Fingers must be kept out of a small toothed-belt drive beside a conveyor. From the motor shaft's axis, the driven shaft lies 92.8 mm to the side and 121 mm up. Both shafts are 15 mm thick and carry wheels 55 mm across, which stand from 7.5 to 32.5 mm in front of the gearbox face. A profile bar has its top 19 mm above the motor axis and an M8 slot along it, 61.5 mm in front of that face; its near side is 39 mm in front of the face. Behind the driven wheel, the conveyor's side plate lies flush with the gearbox face, and ends 22 mm past the shaft's axis on the side away from the motor. The guard must go on and off with the belt in place; a flat 2 mm lid, held by one M4 screw, may close the side by which it does. It carries only a hand's push. Fifty are needed a year.

To pass over a mounted belt, the guard has to be a trough that slides on from the side. Its back wall has two slots, 18 mm wide, that run in from the open edge and leave 1.5 mm beside each shaft. The inside follows the wheels at a radius of 31 mm, 3.5 mm clear of their rims, and reaches from 5.5 to 35 mm in front of the gearbox.

The gearbox, 3.5 mm behind, shuts the slot at the motor. The slot at the driven shaft runs out past the edge of the side plate: with a plain lid about 10 by 18 mm of it would stay open, 4 mm from the wheel, and a fingertip would get in. The trough itself can't shut it, because the shaft passes there when the guard goes on. So the lid's designer is asked for a tongue 14 mm wide, bent up from the lid's edge in the plane of the back wall, that reaches 16 mm into this slot; the rest of the lid stays flat. The tongue leaves 2 mm at each side and 2 mm to the wheel. Its end overlaps the side plate by 5 to 8 mm, and the 3.5 mm between them are too narrow for a finger. Its bend, 2 mm inside, needs a soft sheet such as aluminium 5754; 6061-T6 would crack. The drive must not run with a plain lid.

The lid tucks under a hook at the motor's end, and one M4 screw through a 5 mm ear holds the other. The hook has 0.5 mm of play, so the lid can be tucked in 10° open and swung shut; its tongue enters the slot in the last 5°. A foot 40 mm wide and 6 thick lies level on the bar, although the trough itself slopes at 52.5°, and takes one M8 screw.

Hook and slanted foot would need slides in a mould, which 50 a year do not pay for. Printed from PA12 powder they cost nothing extra, and 2 mm walls resist a hand.

CAD program (CadQuery, mm):

```python
"""Pick drive hood."""

import math
import cadquery as cq

GRID = 45  # slot pitch
HALF, TWO = GRID / 2, 2 * GRID
PLATE_T = 6
CLEAR = {3: 3.4, 4: 4.5, 5: 5.5, 6: 6.6, 8: 9, 10: 11, 12: 13.5}  # ISO 273 medium
SHELF_Z = 815
SHELF_Y = (225, 900, 1530)
TOOTH = 5
PULLEYS = {"Lift motor pulley": (20, 13.5, 14, 26, 10), "Turn motor pulley": (16, 11.5, 10, 22, 6.6), "Screw nut pulley": (32, 13.5, 25, 0, 0),
           "Spline nut pulley": (40, 11.5, 25, 0, 0), "Belt drive pulley": (32, 13.5, 15, 30, 8)}
KEYED = "Belt drive pulley"
BELT_Z = 917
BED_EDGE = 6
CHEEK_T = 10
BELTS = {"Infeed": (152, 1650), "Pick": (520, 510)}  # width, distance between the end drums
PICK_Y = (SHELF_Y[0] + SHELF_Y[1] + GRID) / 2
MOTOR_AXIS = 71
PICK_DRIVE_BELT = 465
PICK_SPAN, PICK_RISE = (PICK_DRIVE_BELT - PULLEYS[KEYED][0] * TOOTH) / 2, BELT_Z - (SHELF_Z - TWO + MOTOR_AXIS)
PICK_SLOPE = math.asin(PICK_RISE / PICK_SPAN)
GUARD_T = 2
HOOD_R = 33
HOOD_Z = (3.5, 37)
HOOD_FOOT = 28
Z = cq.Vector(0, 0, 1)


def half_bed(belt):
    return BELTS[belt][0] / 2 + BED_EDGE


PICK_FACE = PICK_Y + half_bed("Pick") + CHEEK_T  # where the pick belt's gearmotor ends
HOOD_MIDDLE, HOOD_SCREW = sum(HOOD_Z) / 2, PICK_SPAN + HOOD_R + 8
LEVEL, PLUMB = cq.Vector(math.cos(PICK_SLOPE), math.sin(PICK_SLOPE), 0), cq.Vector(math.sin(PICK_SLOPE), -math.cos(PICK_SLOPE), 0)  # the cell's x and z, as the hood lies
HOOD_SEAT = cq.Plane(LEVEL * HOOD_FOOT + PLUMB * (TWO - MOTOR_AXIS) + Z * (SHELF_Y[1] + HALF - PICK_FACE), xDir=LEVEL, normal=PLUMB)


def make_pick_hood():
    """Guard of the belt drive; it slides on over the belt, and a lid shuts its open side.

    The origin is on the motor's axis in the gearbox face; x runs to the driven shaft, and z away from the gearbox."""
    r, wall, (front, back), end = HOOD_R, GUARD_T, HOOD_Z, PICK_SPAN + HOOD_R
    depth = back - front

    hood = (
        cq.Workplane("XY", origin=(-r, -r, front))
        .box(end + r, 2 * r, depth, centered=False)
        .faces("<Y").edges("|Z").fillet(r - 1)
    )
    cavity = (
        cq.Workplane("XY", origin=(wall - r, wall - r, front + wall))
        .box(end + r - 2 * wall, 2 * r - wall, depth - 2 * wall, centered=False)
        .faces("<Y").edges("|Z").fillet(r - 1 - wall)
    )
    hood = hood.cut(cavity)

    for x in (0, PICK_SPAN):  # the gearbox shuts the first slot, and a tongue of the lid the second
        slot = (
            cq.Workplane("XY", origin=(x - 9, -9, front))
            .box(18, r + 9, wall, centered=False)
            .faces("<Y").edges("|Z").fillet(8)
        )
        hood = hood.cut(slot)

    hook = (  # the lid's hook
        cq.Workplane("XY", origin=(0, 0, front))
        .polyline([(-r, r), (wall - r, r), (wall - r, r + wall + 0.5), (5 - r, r + wall + 0.5), (5 - r, r + 2 * wall + 0.5), (-r, r + 2 * wall + 0.5)])
        .close()
        .extrude(depth)
    )
    lug = cq.Workplane("XY", origin=(end, r - 5, front)).box(HOOD_SCREW + 6 - end, 5, depth, centered=False)
    screw = cq.Workplane("XZ", origin=(HOOD_SCREW, r, HOOD_MIDDLE)).circle(CLEAR[4] / 2).extrude(5)
    hood = hood.union(hook).union(lug).cut(screw)

    root = back - HOOD_SEAT.origin.z
    foot = (
        cq.Workplane(HOOD_SEAT)
        .moveTo(0, (root + 16) / 2).rect(40, 16 - root)
        .moveTo(0, 0).circle(CLEAR[8] / 2)
        .extrude(PLATE_T)
        .faces(">Z").edges(cq.selectors.ParallelDirSelector(PLUMB)).fillet(6)
    )
    return hood.union(foot)


result = make_pick_hood()
```
